- Job: a lift-off cover over the battery bay of a small aircraft, flush with the skin around it. 40 a year.
- Datum: x from the centreline, y aft, z up from the ground, in mm.
- Front neighbour: the nose ends at y -390.2. Its top is at z 317, and it is 91 wide at z 290. A lap continues 1.3 under the skin.
- Side neighbours: shell rims at z 290, 189 apart at y -58. Locating lips, 2.4 thick, rise 4 above them, 1.3 under the skin.
- Rear neighbour: an edge that leans aft, from y -58, z 290 to y 6, z 375. Above z 337 a lap reaches 5 forward of it, 1.3 under the skin.
- Two bought quarter-turn latches, 14 in diameter and 5 deep, sit on the top centreline at y -364 and -19. They turn under ledges on the neighbours.
- Load: about 30 N of suction at 30 m/s.
- Outdoors, rain and sun to 60 °C. Taken off at every battery change.

The cover is doubly curved, must match three neighbours and is needed 40 times a year. Sintered PA12 gives that shape and its bosses without a tool.

The wall is 1.2 mm, so the inside clears the nose lap, the side lips and the rear lap by 0.1 mm and they locate the cover.

Suction of 30 N is little for the two latches, but they hold only the centreline, and the lips lie inside the rims and can't stop them spreading. The suction is about 0.0005 N/mm², and at mid-length the skin runs some 100 mm from crown to rim. As a strip fixed at the crown, with 1700 N/mm² for PA12, it would bend out by 0.0005 × 100⁴ / (8 × 1700 × 1.2³ / 12) = 26 mm. The curve along the cover takes off only part of that, so without ribs the cover would gape in flight. Six ribs cross the inside, 3 mm wide and 8 mm deep, each running from just above one lip over the crown to just above the other, at y -330, -290, -195, -150, -110 and -70. With 50 mm of skin such a rib has a second moment of area of 500 mm⁴, and at mid-length none carries more than a 70 mm stretch of the cover, so the sides there bend out by 0.0005 × 70 × 100⁴ / (8 × 1700 × 500) = 0.5 mm. The rearmost rib runs some 130 mm from crown to rim and carries 60 mm on average, most of it near the crown, so it bends out by at most 0.0005 × 60 × 130⁴ / (8 × 1700 × 500) = 1.3 mm. The wide space between y -290 and -195 is for the battery leads, which lie close under the skin there. The ribs end 1 mm above the lips, so that the cover still lifts off.

Gaps of 0.4 mm at the front and along the rims let it lift off by hand. The rear edge leans with its neighbour, so the cover comes away upwards without catching. The lower rear corners are rounded to 9 mm.

Each latch gets an 18 mm boss, 5 mm deep, with a 14.2 mm hole. That leaves 0.1 mm all round for glue, and the boss supports the housing over its full depth where the skin alone would hold only 1.2 mm of it. The piece is printed lying 10° aslant.

The part in build123d (millimetres):

```python
"""Canopy, drawn in the brief's datum and then turned 10 degrees about the x axis, front end down, as it lies in the printer."""

import math
from bisect import bisect
from functools import cache
from build123d import *

BOND = 0.1  # glue line, of a toughened methacrylate that stays elastic
GAP = 0.4  # round hatches
LEFT = 1
POD = [
    (-462, 22, 246, 290, 268, 2, 2),
    (-456, 28, 240, 296, 268, 2, 2),
    (-440, 36, 232, 303, 267, 2, 2.1),
    (-390, 53, 213, 317, 258, 2.1, 2.4),
    (-300, 75, 191, 336, 244, 2.1, 2.8),
    (-200, 92, 172, 353, 231, 2.2, 3.2),
    (-100, 102, 158, 366, 221, 2.2, 3.5),
    (0, 106, 152, 375, 217, 2.2, 3.5),
    (80, 107, 150, 378, 215, 2.2, 3.5),
    (230, 106, 150, 360, 212, 2.2, 3.6),
    (330, 99, 150, 345, 213, 2.2, 3.5),
    (430, 81, 159, 335, 230, 2.1, 2.8),
    (500, 61, 190, 329, 254, 2.1, 2.3),
    (570, 38, 241, 323, 282, 2, 2),
    (630, 28, 259, 315, 287, 2, 2),
    (690, 25, 262, 312, 287, 2, 2),
    (780, 23, 264, 310, 287, 2, 2),
]
KEEL = 0.04  # slope of the belly from its middle, which is its draft
POD_WALL = 1.2
SHELL_FRONT = -390
CANOPY_Z, CANOPY_Y, CANOPY_RAKE = 290, -58, 0.75  # its rim, the rim's rear corner, and the lean of its rear edge
CANOPY_TILT = 10  # it lies aslant in the printer
CANOPY_LATCHES_Y = (-364, -19)
LATCH_D = 14
LATCH_BOSS = (18, 5)
RIBS_Y = (-330, -290, -195, -150, -110, -70)  # the wide space is for the battery leads
RIB_W, RIB_H, RIB_END = 3, 8, CANOPY_Z + 5  # they end 1 above the side lips
CORNER_R = 9  # routed corners of the shells
CUT = Mode.SUBTRACT
KEEP = Mode.INTERSECT


def rod(a, b, d):
    a, b = Vector(a), Vector(b)
    return Solid.make_cylinder(d / 2, (b - a).length, Plane(a, z_dir=b - a))


def outline(corners, radius=0):
    """A flat face through corners (u, v) or (u, v, radius)."""
    points, bends = [Vector(c[0], c[1]) for c in corners], []
    for k, (corner, p) in enumerate(zip(corners, points)):
        r = corner[2] if len(corner) > 2 else radius
        back, on = (points[k - 1] - p).normalized(), (points[(k + 1) % len(points)] - p).normalized()
        half = math.radians(back.get_angle(on)) / 2
        reach = r / math.tan(half)
        bends.append((p + back * reach, p + (back + on).normalized() * (r / math.sin(half) - r), p + on * reach) if r else (p,))
    edges = []
    for bend, following in zip(bends, bends[1:] + bends[:1]):
        if len(bend) == 3:
            edges.append(Edge.make_three_point_arc(*bend))
        if (following[0] - bend[-1]).length > 1e-6:
            edges.append(Edge.make_line(bend[-1], following[0]))
    face = Face(Wire(edges))
    return face if face.normal_at().Z > 0 else -face


def across(corners, x0=-200, x1=200, radius=0):
    """A side view (y, z) drawn across from x0 to x1."""
    return Solid.extrude(Plane.YZ.offset(x0) * outline(corners, radius), (x1 - x0, 0, 0))


def eased(rows, s):
    """The row at s, on curves that pass through the given rows and never overshoot them."""
    k = min(max(bisect([r[0] for r in rows], s) - 1, 0), len(rows) - 2)
    step = rows[k + 1][0] - rows[k][0]
    t = (s - rows[k][0]) / step

    def slope(i, j):
        p, q = ((rows[n + 1][j] - rows[n][j]) / (rows[n + 1][0] - rows[n][0]) for n in (max(i - 1, 0), min(i, len(rows) - 2)))
        return step * 2 * p * q / (p + q) if p * q > 0 else 0

    return [(1 - t) ** 2 * ((1 + 2 * t) * rows[k][j] + t * slope(k, j)) + t * t * ((3 - 2 * t) * rows[k + 1][j] + (t - 1) * slope(k + 1, j)) for j in range(1, len(rows[0]))]


def hull_skin(rows, y, turn):
    half, low, high, mid, above, below = eased(rows, y)
    c, s = math.cos(math.radians(turn)), math.sin(math.radians(turn))
    power, depth = (above, high - mid) if s > 0 else (below, mid - low)
    r = (abs(c) ** power + abs(s) ** power) ** (-1 / power)
    vee = KEEL * (below - 2) * min(s, 0) ** 2 * (math.hypot(half * r * c, 10) - 10)
    return Vector(half * r * c, y, mid + depth * r * s + vee)


def hull_normal(rows, y, turn):
    return (hull_skin(rows, y + 0.5, turn) - hull_skin(rows, y - 0.5, turn)).cross(hull_skin(rows, y, turn + 0.5) - hull_skin(rows, y, turn - 0.5)).normalized()


def hull_point(rows, y, turn, inset=0):
    """The point at y that lies inset under the skin; turn is 0 at the left side and 90 on top."""
    normal = hull_normal(rows, y, turn)
    flat = Vector(normal.X, 0, normal.Z)
    return hull_skin(rows, y, turn) - flat * (inset / flat.length ** 2)


TURNS = [-135 + 10 * k for k in range(36)]


def ring(points):
    return Wire([Edge.make_spline(points, periodic=True, parameters=list(range(len(points) + 1)))])


def hull(rows, inset=0, y0=None, y1=None, step=10):
    """A smooth body along y, lofted through sections at even steps along its side."""
    y0, y1 = rows[0][0] if y0 is None else y0, rows[-1][0] if y1 is None else y1
    fine = [y0 + (y1 - y0) * k / 300 for k in range(301)]
    run = [0]
    for a, b in zip(fine, fine[1:]):
        run.append(run[-1] + math.hypot(b - a, eased(rows, b)[0] - eased(rows, a)[0]))
    count = max(round(run[-1] / step), 4)
    stations = [fine[min(bisect(run, run[-1] * k / count - 1e-6), 300)] for k in range(count + 1)]
    return Solid.make_loft([ring([hull_point(rows, y, turn, inset) for turn in TURNS]) for y in stations])


@cache
def pod(inset, y0, y1):
    return hull(POD, inset, y0, y1, 7 if y0 < -440 else 22)


def on_pod(y, turn, toward=1):
    """A place on the skin: z points out, y forward (-1) or aft (1)."""
    normal = hull_normal(POD, y, turn)
    return Plane(hull_skin(POD, y, turn), x_dir=Vector(0, toward, 0).cross(normal), z_dir=normal).location


def handed(part, side):
    """The piece as built for the left side, or its mirror image."""
    with BuildPart() as piece:
        add(part if side == LEFT else part.mirror(Plane.YZ), clean=False)
    return piece.part


def rake(z):
    """The canopy's rear edge at that height."""
    return CANOPY_Y + CANOPY_RAKE * (z - CANOPY_Z)


CANOPY_LATCHES = [on_pod(y, 90, toward) for y, toward in zip(CANOPY_LATCHES_Y, (-1, 1))]


def latch_boss(place):
    return place * rod((0, 0, -LATCH_BOSS[1]), (0, 0, 5), LATCH_BOSS[0])


def hatch_panel(zone, y0, y1, bosses):
    """A piece of the pod's skin inside zone, with bosses behind it."""
    with BuildPart() as room:
        add(pod(POD_WALL, y0 - 12, y1 + 12))
        add(bosses, mode=CUT)
    with BuildPart() as skin:
        add(pod(0, y0 - 8, y1 + 8))
        add(zone, mode=KEEP)
        add(room.part, mode=CUT)
    return skin.part


def canopy_ribs():
    """Ribs across the inside, which keep the sides from spreading."""
    with BuildPart() as ribs:
        add([across([(y - RIB_W / 2, RIB_END), (y + RIB_W / 2, RIB_END), (y + RIB_W / 2, 400), (y - RIB_W / 2, 400)]) for y in RIBS_Y])
        add(pod(POD_WALL + RIB_H, RIBS_Y[0] - 10, RIBS_Y[-1] + 10), mode=CUT)
    return ribs.solids()


front, low = SHELL_FRONT + GAP / 2, CANOPY_Z + GAP
zone = across([(front, low), (rake(low) - GAP, low, CORNER_R), (rake(400) - GAP, 400), (front, 400)])
with BuildPart() as canopy:
    add(hatch_panel(zone, front, rake(380), [*(latch_boss(place) for place in CANOPY_LATCHES), *canopy_ribs()]))
    with Locations(*CANOPY_LATCHES):
        Cylinder(LATCH_D / 2 + BOND, 14, mode=CUT)

result = handed(canopy.part.rotate(Axis.X, CANOPY_TILT), LEFT)
```
